Hire depots open this door often, to reach fuses and plugs inside a robot. It closes an opening that runs over a corner of the plastic body.

Datum: the line where the rear slope meets the flat ledge, at the centre plane. The slope rises at 54 degrees to the ledge.
- Opening: 178 mm wide, from 67 mm up the slope to 43 mm out along the ledge.
- Four M4 rivet nuts, heads 1 mm proud, at ±99 mm: two 56 mm up the slope, two 35 mm along the ledge.
- Foam tape, 4 × 1.5 mm, lies round the opening and should be squeezed by about a third.
- Room: stop buttons begin at ±114 mm; a seam crosses 82 mm up the slope; the ledge ends at 55 mm.

People put a hand on it, say 150 N. Dust must stay out. One per robot, 150 a year.

The opening crosses a corner, so the door is a single sheet with one 54 degree bend that follows it. The bend also stiffens the door between its screws. It is 2 mm 5052, laser-cut and bent, and needs no tool of its own. Tumbling takes off the sharp edges before powder coating.

It is 216 mm wide and reaches 77 mm up the slope and 51 mm along the ledge. That overlaps the opening by 19 mm at the sides, which takes in the nuts, and by 8 mm or more at the ends, and it stays clear of buttons and seam.

The door rests on the nuts' heads, 1 mm above the body. This stops the screws at the right squeeze: the foam goes from 1.5 to 1 mm. The tape also crosses the corner at each side, where the door's underside has a 4 mm bend radius. The body's corner is still sharp, which leaves 1.62 mm for foam that is 1.68 mm deep, a squeeze of only 4%, and dust may pass. So the body's designer is asked for a 5 mm radius on the outside of this corner, across the door's whole width. It has the same centre as the bend, and the gap is then 5 − 4 = 1 mm there too. Four 4.5 mm holes and 6 mm corner radii finish it.

The part in CadQuery (millimetres):

```python
"""Service door, drawn at its place in the robot: x across, y rearward from the wheel axis, z up from the floor.

The brief's datum line lies at y = 385, z = 264.
"""

import math
import cadquery as cq

SIDES = (-1, 1)
CLEAR = {3: 3.4, 4: 4.5, 5: 5.5, 6: 6.6, 8: 9}


def tan(degrees):
    return math.tan(math.radians(degrees))


def mirrored(xs, ys):
    """A point at each x and y, left and right."""
    return [(side * x, y) for side in SIDES for x in xs for y in ys]


SHEET_T = 2  # thickness of the door
LEDGE_Z = 264
DECK_Z = 354
BACK_FOOT_Y, BACK_TOP_Y = 385, 320
DOOR_HALF, DOOR_UP, DOOR_END = 108, 77, 436  # the service door runs up the rear slope and out along the ledge
DOOR_BOLT_X, DOOR_BOLT_UP, DOOR_BOLT_Y = 99, 56, 420
RIVET_NUT = (6, 9, 1, 8.7, 4.5)  # M4, as set: hole, head, its thickness, depth, thread

DOOR_SLOPE = math.degrees(math.atan2(DECK_Z - LEDGE_Z, BACK_FOOT_Y - BACK_TOP_Y))
SLOPE = cq.Plane(
    origin=(0, BACK_FOOT_Y, LEDGE_Z),
    xDir=(1, 0, 0),
    normal=(0, DECK_Z - LEDGE_Z, BACK_FOOT_Y - BACK_TOP_Y),
)  # -y runs up the rear slope from its foot


def top(height):
    """The door's upper end, at a height above the rear slope."""
    point = SLOPE.toWorldCoords((0, -DOOR_UP, height))
    return point.y, point.z


def bend(height):
    """The corner of the door's section, at a height above both the slope and the ledge."""
    return BACK_FOOT_Y + height * tan(DOOR_SLOPE / 2), LEDGE_Z + height


lift = RIVET_NUT[2] + SHEET_T / 2
under, over = lift - SHEET_T / 2, lift + SHEET_T / 2

# its underside bends at radius 4, 1 clear of the radius of 5 asked for in the body's corner
door = (
    cq.Workplane("YZ")
    .polyline([
        top(under), bend(under), (DOOR_END, LEDGE_Z + under),
        (DOOR_END, LEDGE_Z + over), bend(over), top(over),
    ])
    .close()
    .extrude(DOOR_HALF, both=True)
    .edges(cq.selectors.NearestToPointSelector((0, *bend(under))))
    .fillet(2 * SHEET_T)
    .edges(cq.selectors.NearestToPointSelector((0, *bend(over))))
    .fillet(SHEET_T)
)
corners = door.edges().filter(lambda e: abs(e.Length() - SHEET_T) < 0.01)
door = corners.fillet(6)

slope_bores = (
    cq.Workplane(SLOPE)
    .pushPoints(mirrored((DOOR_BOLT_X,), (-DOOR_BOLT_UP,)))
    .circle(CLEAR[4] / 2)
    .extrude(2 * lift)
)
ledge_bores = (
    cq.Workplane("XY", origin=(0, 0, LEDGE_Z))
    .pushPoints(mirrored((DOOR_BOLT_X,), (DOOR_BOLT_Y,)))
    .circle(CLEAR[4] / 2)
    .extrude(2 * lift)
)

result = door.cut(slope_bores).cut(ledge_bores)
```
